- It turns a crank's motion into a step and carries a foreleg of a toy cat. One design serves left and right.
- Heights run outward from the cat's mid-plane; the slot's reference point is the other datum.
- Crank: axis 14.79 mm below the reference, throw 2.5 mm, acetal pin 4.8 mm across, free from 11.75 to 14.5 mm.
- Upright slot in the torso, from 17.6 to 26.3 mm: 12.06 mm wide inside, 11.85 outside, with its inner mouth flared to 12.9. Its end radii are centred 2.7 mm below and 2.9 mm above the reference.
- Leg hub: inner face at 26.7 mm, bore tapering from 8.48 mm there to 8.34 at the outer end, sleeve 7.2 mm long, which must be able to lift 1 mm. The face has two sets of four radial notches, 26 degrees apart; those of a set are a quarter turn apart, 1.35 mm wide at the face and 0.86 mm deep with 60-degree flanks, out to 5.9 mm radius.
- A cup on the outer end is held by a 2.3 x 8 screw through a 1.7 mm floor.
- Loads: 25 N at the pin, 0.48 N m at the notches, 90 N pull on the leg. 67 rpm.
- 200,000 a year.

With 15 mm between eye and stub, the stub's centre moves from 2.3 mm below the reference to 2.7 mm above it, inside the slot's ends.

The arm is 2.4 mm thick. Where it meets the stub, 25 N × 9 mm on a width of about 12 mm gives about 4 MPa, well within PA6, which also runs well on the acetal pin. The eye has 0.15 mm of play.

The stub is 11.6 mm across at its tip and tapers with the slot. A shoulder 14.6 mm wide stands 0.4 mm behind the slot, so the torso takes nearly all of a pull on the leg and the crank pin hardly any.

Four dogs on the stub's end fit the notches. The journal is 8.2 mm across at its tip, tapers with the bore and reaches 34.9 mm, 1 mm past the sleeve, which gives the hub its lift. It holds 6.3 mm of the screw. A 5.2 mm core hollows the thick stub against sink marks. All of it draws along one axis, and the symmetry lets one tool serve both sides.

The model, in FreeCAD:

```python
"""Front carrier. z runs outward from the cat's mid-plane; x = y = 0 is the stub's axis, not the slot's reference, and the arm points down, to -y."""

import math
import FreeCAD as App
import Part
from FreeCAD import Vector

DRAFT = 0.7
PILOT_D = 1.8
GATE_POCKET = (2.6, 0.5)  # diameter and depth: the scar of a gate lies under the faces round it
LEAD_IN = 0.4  # on what is put into something else
GUIDE_X = 17.6
GUIDE = 15
HUB_X = 26.7
STUB_D = 11.6
STUB_CORE = 5.2
STUB_SHOULDER = 14.6
JOURNAL_D, SLEEVE, HUB_LIFT = 8.2, (10.9, 7.2), 1  # the leg's sleeve on the journal: diameter and length; how far it can lift
CLICK_DOGS, CLICK_DOG = 4, (0.5, 0.7, 60)  # width of the tip, height, slope of the flanks
CRANK_PIN_D = 4.8
CARRIER = (11.9, 14.3)


def slope(degrees):
    return math.tan(math.radians(degrees))


def polar(centre, radius, degrees, z):
    a = math.radians(degrees)
    return Vector(centre[0] + radius * math.cos(a), centre[1] + radius * math.sin(a), z)


def heading(a, b):
    return math.degrees(math.atan2(b[1] - a[1], b[0] - a[0]))


def belt(circles, z, grow=0.0):
    """A band drawn tight round circles (centre, radius), listed anticlockwise."""
    ways = [heading(a, b) - math.degrees(math.acos((ra - rb) / math.dist(a, b)))
            for (a, ra), (b, rb) in zip(circles, circles[1:] + circles[:1])]
    edges = []
    for i, (centre, radius) in enumerate(circles):
        after, after_radius = circles[(i + 1) % len(circles)]
        start, end = ways[i - 1], ways[i - 1] + (ways[i] - ways[i - 1]) % 360
        edges.append(Part.Arc(*(polar(centre, radius + grow, a, z) for a in (start, (start + end) / 2, end))).toShape())
        edges.append(Part.LineSegment(polar(centre, radius + grow, end, z),
                                      polar(after, after_radius + grow, end, z)).toShape())
    return Part.Wire(edges)


def peg(at, tip, root, d, draft=DRAFT):
    """A round peg or hole of diameter d at height tip, growing by the draft toward root."""
    length = abs(root - tip)
    return Part.makeCone(d / 2, d / 2 + length * slope(draft), length, Vector(*at, tip), Vector(0, 0, root - tip))


def spigot(at, tip, root, d, draft=DRAFT, lead=LEAD_IN):
    """A peg with a lead-in at its tip."""
    neck = tip + math.copysign(lead, root - tip)
    return peg(at, tip, neck, d - 2 * lead * slope(40), 40).fuse(peg(at, neck, root, d, draft))


def eye_hole(at, mouth, end, d):
    """A plain hole with a lead-in at its mouth."""
    hole = Part.makeCylinder(d / 2, abs(end - mouth), Vector(*at, mouth), Vector(0, 0, end - mouth))
    return hole.fuse(peg(at, mouth + math.copysign(LEAD_IN, end - mouth), mouth, d, 40))


def pilot(at, mouth, end):
    """The cored hole for a tapping screw; it has its size 3 mm under the mouth."""
    return peg(at, end, mouth, PILOT_D - 2 * (abs(end - mouth) - 3) * slope(0.6), 0.6)


def click_dogs():
    """Radial wedges on the end of a carrier's stub."""
    (width, height, flank), inner = CLICK_DOG, JOURNAL_D / 2 - 0.6
    tip, root = height, -0.3
    half_tip = width / 2
    half_root = width / 2 + (height - root) / slope(flank)
    points = [Vector(inner, y, HUB_X + z)
              for y, z in ((-half_root, root), (-half_tip, tip), (half_tip, tip), (half_root, root))]
    section = Part.Face(Part.makePolygon(points + points[:1]))
    dog = section.extrude(Vector(STUB_D / 2 - 0.1 - inner, 0, 0))
    return [dog.rotated(Vector(0, 0, 0), Vector(0, 0, 1), k * 360 / CLICK_DOGS) for k in range(CLICK_DOGS)]


JOURNAL_END = HUB_X + SLEEVE[1] + HUB_LIFT

carrier_gate = (0, 5.2 - GUIDE)
eye = (0, -GUIDE)
shoulder = [((side * (STUB_SHOULDER - STUB_D - 0.4) / 2, 0), STUB_D / 2 + 0.2) for side in (1, -1)]

arm_outline = belt([(eye, 4.3), *((at, r + 0.1) for at, r in shoulder)], CARRIER[0])
arm = Part.Face(arm_outline).extrude(Vector(0, 0, CARRIER[1] - CARRIER[0]))

shoulder_tip = GUIDE_X - 0.4
shoulder_block = Part.makeLoft([belt(shoulder, shoulder_tip),
                                belt(shoulder, CARRIER[1], (shoulder_tip - CARRIER[1]) * slope(DRAFT))], True, True)

link = arm.multiFuse([shoulder_block,
                      peg((0, 0), HUB_X - 0.1, CARRIER[1], STUB_D),
                      spigot((0, 0), JOURNAL_END, HUB_X - 1, JOURNAL_D, draft=0.55),
                      *click_dogs()]).removeSplitter()

for hole in (eye_hole(eye, *CARRIER, CRANK_PIN_D + 0.15),
             pilot((0, 0), JOURNAL_END, HUB_X - 3),
             peg((0, 0), HUB_X - 2, 10, STUB_CORE),
             peg(carrier_gate, CARRIER[0] + GATE_POCKET[1], 10, GATE_POCKET[0])):
    link = link.cut(hole)

result = link.removeSplitter()
Part.show(result)
```
